This part bolts a small servo motor to its machine and holds the drive-end bearing; all stations run rearward from the mounting face. The machine has a 50 mm pilot bore and four M5 threads on a 70 mm circle at 45 degrees, within a 60 mm square; the bearing's 32 mm outer ring lies from 1.5 to 10.5 mm with a 32 × 1.2 circlip behind it, a shaft ring 21.5 mm across turns just ahead of it, and the housing starts at 6.5 mm with a 52 H7 bore, four M3 screws at x ±26.5, y ±17 whose 3 mm high heads must lie below the mounting face, and a 3 mm clocking pin at radius 30.5, 60 degrees from x. The bearing brings 308 N radial and 125 N outward, coil heads and their supports begin 15.6 mm back at radius 19 and 14 mm back at radius 25, the joint must keep out splashes and dust, and 12,000 are needed a year.

The part is a plate with a hub, a spigot and a pilot on one axis. At 12,000 a year I die-cast it in A380 and turn only the fitting faces, from 0.5 mm of stock. Spigot and bearing seat are turned in one chucking, so the bearing runs true to the housing.

A lip 1.5 mm thick with a 24.5 mm bore takes the outward thrust and clears the shaft's ring. The hub ends at 14 mm, 1.6 mm short of the coil heads at its radius. Between hub and spigot a well is cored out, which keeps both walls near 3 mm away from their grooves; six ribs of 2.4 mm tie them together.

The spigot has a groove for a 1.5 mm O-ring, squeezed to 1.2 mm. Screw pockets are 3.4 mm deep, so the heads lie 0.4 mm below the face. The pilot is relieved 0.2 mm at its root, which lets a sharp-edged machine bore seat flat.

The part in build123d (millimetres):

```python
"""Front flange."""

import math
from build123d import *

CASE_SCREW_X, CASE_SCREW_Y = 26.5, 17
M3_CLEAR = 3.4
SPIGOT_PLAY = 0.01
SPIGOT_LENGTH = 5
CHAMFER = 0.5
EDGE_BREAK = 0.3
SEAL_DEPTH = 1.2
SEAL_WIDTH = 2
SEAL_LAND = 1.5
DOWEL_R = 30.5
DOWEL_ANGLE = 60
DOWEL_DEEP = 4
DOWEL_D = 3
CAST_STOCK = 0.5
OUTER_DRAFT, INNER_DRAFT = 1.5, 3
FLANGE_WIDTH, FLANGE_THICK, FLANGE_CORNER = 60, 6.5, 5
PILOT_D, PILOT_HIGH = 50, 2.5
PILOT_RELIEF_DEEP, PILOT_RELIEF_WIDE, PILOT_RELIEF_RAMP = 0.2, 0.9, 25  # after DIN 509 E, so that a sharp-edged mate seats flat
BOLT_CIRCLE, BOLT_HOLE = 70, 5.8
RECESS_D, RECESS_DRAFT = 35, 8
LIP_D, LIP_THICK = 24.5, 1.5
SEAT_CORNER = 0.2  # between the bearing's seat and the lip; it clears the ring's own corner of 0.3 (ISO 582)
SCREW_POCKET, SCREW_POCKET_DEEP = 5.9, 3.4
HUB_D, HUB_END = 38, 14  # ends clear of the coil heads
WELL_D, WELL_FLOOR = 46, 2.5  # cored out between hub and spigot
RIB_COUNT, RIB_THICK, RIB_END, RIB_ROOT = 6, 2.4, 8.5, 0.6
CAST_RADIUS = 1
FRONT_BEARING = (15, 32, 9, 20.4)  # 6002-2RS C3: 11 to 25 microns of play, of which its seats leave about 11, and 9 at -15 C
BORE_CLIP_GROOVE = 33.7
BORE_CLIP_SLOT = 1.3
FRONT_REGISTER = 52
FRONT_BEARING_END = LIP_THICK + FRONT_BEARING[2]
CASE_SCREWS = [(sx * CASE_SCREW_X, sy * CASE_SCREW_Y) for sx, sy in ((1, 1), (-1, 1), (-1, -1), (1, -1))]
ABOVE = (Align.CENTER, Align.CENTER, Align.MIN)


def tan(degrees):
    return math.tan(math.radians(degrees))


def polar(radius, degrees):
    return radius * math.cos(math.radians(degrees)), radius * math.sin(math.radians(degrees))


BOLT_HOLES = [polar(BOLT_CIRCLE / 2, 45 + 90 * k) for k in range(4)]
DOWEL = polar(DOWEL_R, DOWEL_ANGLE)


def half_section(points, rounded=(), radius=CAST_RADIUS):
    """The half section of a round piece through points (diameter, z); the corners listed in rounded get the radius."""
    with BuildSketch(Plane.XZ) as section:
        Polygon(*[(d / 2, z) for d, z in points], align=None)
        if rounded:
            fillet([section.vertices().sort_by_distance((points[k][0] / 2, points[k][1], 0))[0] for k in rounded], radius)
    return section.sketch


def spigot(bore, root, way, play=SPIGOT_PLAY):
    """(diameter, z) along a spigot with its O-ring groove, from its root on a face to its tip."""
    d, floor = bore - play, bore - 2 * SEAL_DEPTH
    steps = [(d, 0), (d, SEAL_LAND), (floor, SEAL_LAND), (floor, SEAL_LAND + SEAL_WIDTH), (d, SEAL_LAND + SEAL_WIDTH),
             (d, SPIGOT_LENGTH - CHAMFER), (d - 2 * EDGE_BREAK, SPIGOT_LENGTH)]
    return [(dia, root + way * z) for dia, z in steps]


def dowel_hole():
    with BuildPart() as hole:
        revolve(half_section([(0, 0), (DOWEL_D, 0), (DOWEL_D, -DOWEL_DEEP), (0, -DOWEL_DEEP - DOWEL_D / 2 / tan(70))]), Axis.Z)
    return hole.part


def flange_casting():
    """The die casting, parted at the back of its plate, with stock on all faces that are turned."""
    face, back, nose = -CAST_STOCK, FLANGE_THICK + CAST_STOCK, -PILOT_HIGH - CAST_STOCK
    tip, flare, more = FLANGE_THICK + SPIGOT_LENGTH + CAST_STOCK, 2 * tan(INNER_DRAFT), 2 * CAST_STOCK
    with BuildPart() as casting:
        with BuildSketch(Plane.XY.offset(back)):
            RectangleRounded(FLANGE_WIDTH, FLANGE_WIDTH, FLANGE_CORNER)
        extrude(amount=face - back, taper=OUTER_DRAFT)
        revolve(half_section([(0, nose), (PILOT_D + more, nose), (PILOT_D + more + flare * (face - nose), face), (0, face)]), Axis.Z)
        revolve(half_section([(0, back), (FRONT_REGISTER + more + flare * (tip - back), back), (FRONT_REGISTER + more, tip), (0, tip)]), Axis.Z)
        fillet([e for e in casting.edges().filter_by(GeomType.CIRCLE) if e.is_closed and face - 0.01 < e.center().Z < back + 0.01], 0.8)
        revolve(half_section([(HUB_D, tip), (WELL_D, tip), (WELL_D - flare * (tip - WELL_FLOOR), WELL_FLOOR),
                              (HUB_D + flare * (tip - WELL_FLOOR), WELL_FLOOR)], rounded=(2, 3)), Axis.Z, mode=Mode.SUBTRACT)
        revolve(half_section([(0, tip), (HUB_D, tip), (HUB_D - flare * (HUB_END + CAST_STOCK - tip), HUB_END + CAST_STOCK), (0, HUB_END + CAST_STOCK)]), Axis.Z)
        with BuildSketch(Plane.XY.offset(WELL_FLOOR)):
            with PolarLocations((HUB_D + WELL_D) / 4, RIB_COUNT):
                Rectangle((WELL_D - HUB_D) / 2 + 1, RIB_THICK)
        extrude(amount=RIB_END - WELL_FLOOR, taper=INNER_DRAFT)
        fillet([e for e in casting.edges(Select.LAST) if e.length < RIB_END and WELL_FLOOR - 0.01 < e.center().Z < RIB_END + 0.01], RIB_ROOT)
        lip, bore, waist = LIP_D - more, FRONT_BEARING[1] - CAST_STOCK, LIP_THICK + CAST_STOCK
        revolve(half_section([(0, nose), (RECESS_D + 2 * CAST_STOCK * tan(RECESS_DRAFT), nose), (RECESS_D - 2 * PILOT_HIGH * tan(RECESS_DRAFT), 0), (lip, 0),
                              (lip - flare * waist, waist), (bore - flare * (HUB_END + CAST_STOCK - waist), waist), (bore, HUB_END + CAST_STOCK), (0, HUB_END + CAST_STOCK)],
                             rounded=(2, 5), radius=0.8), Axis.Z, mode=Mode.SUBTRACT)
        with BuildSketch(Plane.XY.offset(SCREW_POCKET_DEEP)):
            with Locations(*[(x + math.copysign(SCREW_POCKET / 2, x), y) for x, y in CASE_SCREWS]):
                SlotCenterToCenter(SCREW_POCKET, SCREW_POCKET)
        extrude(amount=face - SCREW_POCKET_DEEP, taper=-INNER_DRAFT, mode=Mode.SUBTRACT)
        with Locations(*[(x, y, face) for x, y in BOLT_HOLES]):
            Cone((BOLT_HOLE - CAST_STOCK) / 2, (BOLT_HOLE - CAST_STOCK - flare * (back - face)) / 2, back - face, align=ABOVE, mode=Mode.SUBTRACT)
    return casting.part


FLANGE_FRONT = [(PILOT_D - 2 * CHAMFER, -PILOT_HIGH), (PILOT_D, CHAMFER - PILOT_HIGH), (PILOT_D, 0)]
PILOT_RELIEF = [(PILOT_D, -PILOT_RELIEF_WIDE), (PILOT_D - 2 * PILOT_RELIEF_DEEP, PILOT_RELIEF_DEEP / tan(PILOT_RELIEF_RAMP) - PILOT_RELIEF_WIDE), (PILOT_D - 2 * PILOT_RELIEF_DEEP, 0)]
FLANGE_BORE = [(FRONT_BEARING[1] + 2 * CHAMFER, HUB_END), (FRONT_BEARING[1], HUB_END - CHAMFER), (FRONT_BEARING[1], LIP_THICK), (LIP_D, LIP_THICK), (LIP_D, -CHAMFER)]

far, tip = 2 * FLANGE_WIDTH, FLANGE_THICK + SPIGOT_LENGTH
between, for_dowel = (HUB_D + WELL_D) / 2, dowel_hole()
with BuildPart() as flange:
    add(flange_casting())
    revolve(half_section([(0, -PILOT_HIGH), *FLANGE_FRONT[:-1], *PILOT_RELIEF, (far, 0), (far, -2 * PILOT_HIGH), (0, -2 * PILOT_HIGH)]), Axis.Z, mode=Mode.SUBTRACT)
    revolve(half_section([(far, FLANGE_THICK), *spigot(FRONT_REGISTER, FLANGE_THICK, 1), (between, tip), (between, HUB_END), (0, HUB_END),
                          (0, HUB_END + 1), (far, HUB_END + 1)]), Axis.Z, mode=Mode.SUBTRACT)
    revolve(half_section([(0, HUB_END), *FLANGE_BORE, (0, -CHAMFER)], rounded=(3,), radius=SEAT_CORNER), Axis.Z, mode=Mode.SUBTRACT)
    with Locations((0, 0, FRONT_BEARING_END)):
        Cylinder(BORE_CLIP_GROOVE / 2, BORE_CLIP_SLOT, align=ABOVE, mode=Mode.SUBTRACT)
    with Locations(*BOLT_HOLES):
        Hole(BOLT_HOLE / 2)
    with Locations(*CASE_SCREWS):
        Hole(M3_CLEAR / 2)
    with Locations((*DOWEL, FLANGE_THICK)):
        add(for_dowel, mode=Mode.SUBTRACT)

result = flange.part
```
